Job: the upper arm of a small toy robot, left and right, 200,000 a year together.

Datum: centre of the shoulder ball; y outward, x up the arm, so the elbow is at x -18.

- Shoulder: a 5 mm ball on a fixed stem that points inward. Stem radius is 1.7 at 1.8 from the centre, 2.05 at 3.4, and flares to 2.5 at 3.95. The arm turns 190 degrees forward and 40 back, and lifts 80 outward.
- Elbow: a 2 mm pin along y, fast in the forearm's fork. The fork's gap is 3.1, centred on y 0, with 2.9 of room round the pin. It bends 90 degrees.
- Room when stowed: y -3.9 to 3.7, z ±5.1, and x up to 4.0.

Both joints must hold a pose by friction: 0.5 N mm at the shoulder, 0.1 at the elbow, with plenty to spare. In rough play the arm should come off the ball and push back on by hand.

Two joints that must grip, and one that must snap, all ask for a springy part, so the arm is moulded in acetal.

The socket is two jaws with a 2.6 mm slit between them. They stand 4.72 mm apart on the 5 mm ball, which gives the friction. The throat is 4.5 mm, so the ball snaps in and can come out under overload. A slot toward the top of the arm lets the stem pass as the arm lifts 80 degrees, and the inner corner is cut away to clear the chest.

At the elbow a tongue 2.9 mm wide, of radius 2.8 mm, fills the fork with 0.1 mm a side. Its 1.91 mm bore is split by a 1.2 mm slot out to the tip, so two jaws grip the 2 mm pin.

The arm is symmetrical above and below. Turned over, it serves the other side, which saves a mould shape. Drafts from both sides meet at y 0.9, and a pocket from the inner side cores the thick middle.

The part in CadQuery (millimetres):

```python
"""Upper arm. Origin in the shoulder ball, y outward; turned over about x it serves the other side."""

import math
import cadquery as cq

WALL = 1.6
DRAFT = 0.6
LEAD_IN = 0.3
LIMB_EYE = 1.91, 1.2, 3.6, 2.1  # acetal jaws of the elbow: bore, width of the slot, and its length toward tip and root
ELBOW_TONGUE = 2.9
ELBOW_FORK = 3.1
BALL_D, THROAT_D, SOCKET_SLIT = 5, 4.5, 2.6
BALL_SQUEEZE = 0.28  # the two jaws of a socket stand so much closer than the ball
UPPER_ARM_L = 18
ELBOW_R = 2.8
SHOULDER_JAW_L = 6.4
RIDGE_Y = 0.9  # where the drafts of a limb's two sides meet


def side_view(x, y):
    """A workplane with x and z as its axes; +y is behind it."""
    return cq.Workplane("XZ", origin=(x, y, 0))


def oblong(u0, u1, v0, v1, radius):
    return (
        cq.Sketch()
        .push([((u0 + u1) / 2, (v0 + v1) / 2)])
        .rect(u1 - u0, v1 - v0)
        .reset()
        .vertices()
        .fillet(radius)
    )


def both_sides(points):
    """A side outline (x, z) from its upper half."""
    outline = [*points, *((x, -z) for x, z in reversed(points))]
    return cq.Sketch().polygon([*outline, outline[0]])


def drafted(sketch, y, length, angle=DRAFT):
    """A prism that narrows away from its sketch at y; a negative length goes toward -y."""
    return side_view(0, y).placeSketch(sketch).extrude(-length, taper=angle)


def under(solid, origin, normal):
    """What is left of a solid behind this plane."""
    return solid.cut(cq.Workplane(cq.Plane(origin, normal=normal)).rect(60, 60).extrude(30))


def tongue_end(x, radius, width):
    """The round end of a hinge's tongue, with a lead-in on both faces."""
    return side_view(x, width / 2).circle(radius).extrude(width).edges("%CIRCLE").chamfer(LEAD_IN)


def socket(swing, jaw_l):
    """The room for a ball that snaps in along +y between two sprung jaws, with a slot in which its stem swings toward +x."""
    r = BALL_D / 2
    throat_y = -math.sqrt(r**2 - (THROAT_D + BALL_SQUEEZE) ** 2 / 4)
    room = cq.Workplane(
        obj=cq.Solid.makeCone(THROAT_D / 2, THROAT_D / 2 + 1.8, 3, cq.Vector(0, throat_y, 0), cq.Vector(0, -1, 0))
    )  # lead-in
    for way in (1, -1):
        ball = cq.Workplane("XZ", origin=(0, 0, -way * BALL_SQUEEZE / 2)).sphere(r)
        room = room.union(under(ball, (0, 0, way * SOCKET_SLIT / 4), (0, 0, -way)))

    end, middle = (
        cq.Vector(math.sin(angle), -math.cos(angle), 0)
        for angle in (math.radians(swing + 9), math.radians(0.65 * swing))
    )
    edge = cq.Vector(-end.y, end.x, 0) * 1.1
    reach = edge + end * 8
    slot = (
        cq.Workplane("XY", origin=(0, 0, -4))
        .polyline([(0, -8), (reach.x, -8), (reach.x, reach.y), (edge.x, edge.y), (0, 0)])
        .close()
        .extrude(8)
    )
    for way in (1, -1):
        slot = under(slot, (0, 0, way * 1.45), cq.Vector(0, 0, way) - middle * 0.22)
    room = room.union(slot)

    slit = oblong(-jaw_l, 8, -SOCKET_SLIT / 2, SOCKET_SLIT / 2, SOCKET_SLIT / 2 - 0.1)
    for way in (1, -1):
        room = room.union(drafted(slit, RIDGE_Y, way * 4, -DRAFT))
    return room


# the broad shoulder runs to a point inside the narrower limb
shoulder = both_sides([(3.2, 3.2), (2.2, 4.2), (-5.4, 4.2), (-10.6, 1.8)])
limb = both_sides([(0, 3), (-13.3, 3)])
arm = (
    drafted(shoulder, RIDGE_Y, 3.3 - RIDGE_Y, 10)
    .union(drafted(limb, RIDGE_Y, 3.3 - RIDGE_Y, 10))
    .union(drafted(shoulder, RIDGE_Y, -2.6 - RIDGE_Y, 1))
    .union(drafted(limb, RIDGE_Y, -2.6 - RIDGE_Y, 1))
)
arm = under(arm, (3.15, -1.2, 0), (2.1, -1.2, 0))  # clears the chest as the arm lifts

tongue_l = UPPER_ARM_L - 13
arm = arm.union(
    side_view(-UPPER_ARM_L + tongue_l / 2, ELBOW_TONGUE / 2).rect(tongue_l, 2 * ELBOW_R).extrude(ELBOW_TONGUE)
)
arm = arm.union(tongue_end(-UPPER_ARM_L, ELBOW_R, ELBOW_TONGUE))
arm = arm.cut(drafted(oblong(-11.8, -SHOULDER_JAW_L - WALL, -1.5, 1.5, 0.5), -2.6, 4.4, 1))
arm = arm.cut(socket(80, SHOULDER_JAW_L))

# The bore of a friction eye, with the slot that makes it a spring.
bore, width, ahead, behind = LIMB_EYE
arm = arm.cut(side_view(-UPPER_ARM_L, ELBOW_FORK / 2).circle(bore / 2).extrude(ELBOW_FORK))
arm = arm.cut(
    side_view(-UPPER_ARM_L - (ahead - behind) / 2, ELBOW_FORK / 2).slot2D(ahead + behind, width).extrude(ELBOW_FORK)
)

# The lead-in of the bore
countersink = cq.Solid.makeCone(
    bore / 2 + 2 * LEAD_IN,
    bore / 2 - LEAD_IN / 3,
    7 * LEAD_IN / 3,
    cq.Vector(-UPPER_ARM_L, -ELBOW_TONGUE / 2 - LEAD_IN, 0),
    cq.Vector(0, 1, 0),
)
result = arm.cut(cq.Workplane(obj=countersink))
```
